Design one pulley that serves at both the driven and the idle end of a linear axis. It carries an HTD 5M belt, 25 mm wide, and must move it 130 mm a turn.

All positions count from the belt's middle plane:

- Bearings 30 x 47 x 9 on both sides, inner faces at ±16 mm.
- Separate rims, 34 mm bore, 45 mm outside and 1.5 mm thick, keep the belt on from ±13.5 mm.
- On one side the pulley is half of a size 14 claw coupling with two 45° claws. The claws start at 27.5 mm, hold a 10 mm thick spider from 29 mm, and stay inside a face at 40 mm.

The bearing on that side has to go on over the coupling half. Peak torque is 19.5 Nm. Yearly need: 100.

130 mm a turn at 5 mm pitch means 26 teeth, a size sold as toothed bar. I saw the pulley from 6061 bar and keep the teeth as they come; cutting them ourselves would not pay for 100 a year.

Both journals are turned in one chucking, so they run true to each other. The teeth are 27 mm wide for the 25 mm belt. Beside them the shoulders are turned to 34.07 mm, which presses into the rims. That is 0.9 mm in radius below the tooth grooves, so each rim sits on an unbroken ring.

The coupling half is 29.6 mm across and passes through the 30 mm bearing. Its claws are milled last, 11.5 mm long, and end at 39 mm. At 19.5 Nm the spider presses on them with about 11 MPa, which aluminium bears easily. A 14 mm bore runs through.

CAD program (CadQuery, mm):

```python
"""Pulley."""

import math
import cadquery as cq

PRESS = 0.07  # added to a turned seat that is pressed in
SEAT = 0.01  # added to a ball bearing's journal, k6
EDGE = 0.5  # lead-in and edge chamfer
BLOCK_BORE = 47
BELT_PITCH = 5
BELT_LAND = 0.57
PULLEY_TEETH = 26
PULLEY_R = PULLEY_TEETH * BELT_PITCH / (2 * math.pi)
PULLEY_D = round(2 * (PULLEY_R - BELT_LAND), 2)
PULLEY_FACE, PULLEY_DEPTH, PULLEY_GROOVE_R, PULLEY_TIP_R = 27, 2.16, 1.6, 0.48  # HTD 5M grooves
PULLEY_SHOULDER, PULLEY_SPAN, PULLEY_BORE = 34, 32, 14
PULLEY_BEARING = (30, BLOCK_BORE, 9)  # 61906
PULLEY_END = PULLEY_SPAN / 2 + PULLEY_BEARING[2]
CLAW_D, CLAW_L, CLAW_ANGLE = 29.6, 11.5, 45  # claw coupling size 14
CLAW_BASE = 27.5


def contour(corners):
    """The (radius, z) points of a turned section from its corners (diameter, z) or (diameter, z, chamfer)."""
    spots, points = [cq.Vector(c[0] / 2, c[1]) for c in corners], []
    for k, corner in enumerate(corners):
        if len(corner) == 2:
            points.append(spots[k])
        else:
            points += [spots[k] + (spots[j % len(spots)] - spots[k]).normalized() * corner[2] for j in (k - 1, k + 1)]
    return [(p.x, p.y) for p in points]


def turned(point, angle):
    """A point (x, y) turned about the origin."""
    (x, y), a = point, math.radians(angle)
    return (x * math.cos(a) - y * math.sin(a), x * math.sin(a) + y * math.cos(a))


def claw_gap():
    """What is milled away on one side between the two claws of a coupling half."""
    rim = [turned((CLAW_D, 0), a) for a in (0, 90 - CLAW_ANGLE / 2, 180 - CLAW_ANGLE)]
    return cq.Workplane("XY", origin=(0, 0, CLAW_BASE)).polyline([(0, 0), *rim]).close().extrude(CLAW_L)


def pulley_corners():
    journal, shoulder, half = PULLEY_BEARING[0] + SEAT, PULLEY_SHOULDER + PRESS, PULLEY_SPAN / 2
    top = CLAW_BASE + CLAW_L
    return [(journal, -PULLEY_END, EDGE), (journal, -half), (shoulder, -half, 0.3), (shoulder, half, 0.3),
            (journal, half), (journal, PULLEY_END + 0.5), (CLAW_D, PULLEY_END + 1.5), (CLAW_D, top, EDGE), (0, top), (0, -PULLEY_END)]


def toothed_bar():
    """Toothed bar HTD 5M, a groove on +x: a round bottom that runs into the radii of the tips."""
    tip, step = PULLEY_D / 2, 360 / PULLEY_TEETH
    bottom, corner, apart = tip - PULLEY_DEPTH + PULLEY_GROOVE_R, tip - PULLEY_TIP_R, PULLEY_GROOVE_R + PULLEY_TIP_R
    turn = math.degrees(math.acos((bottom**2 + corner**2 - apart**2) / (2 * bottom * corner)))
    root, centre = cq.Vector(bottom, 0), cq.Vector(*turned((corner, 0), turn))
    flank = root + (centre - root) * (PULLEY_GROOVE_R / apart)
    land = cq.Vector(*turned((tip, 0), turn))
    middle = centre + (flank + land - centre * 2).normalized() * PULLEY_TIP_R

    # ends and midpoints of the arcs in turn, from one land to the next
    side = [(p.x, p.y) for p in (flank, middle, land)]
    tooth = [(x, -y) for x, y in reversed(side)] + [(tip - PULLEY_DEPTH, 0)] + side + [turned((tip, 0), step / 2)]
    points = [turned(p, k * step) for k in range(PULLEY_TEETH) for p in tooth]

    section = cq.Workplane("XY", origin=(0, 0, -PULLEY_FACE / 2)).moveTo(*points[0])
    for k in range(0, len(points), 2):
        section = section.threePointArc(points[k + 1], points[(k + 2) % len(points)])
    return section.close().extrude(PULLEY_FACE)


pulley = (
    cq.Workplane("XZ")
    .polyline(contour(pulley_corners()))
    .close()
    .revolve(360, (0, 0, 0), (0, 1, 0))
    .union(toothed_bar())
    .faces("<Z")
    .workplane(origin=(0, 0, 0))
    .hole(PULLEY_BORE)
)
for angle in (CLAW_ANGLE / 2, CLAW_ANGLE / 2 + 180):
    pulley = pulley.cut(claw_gap().rotate((0, 0, 0), (0, 0, 1), angle))

result = pulley
```
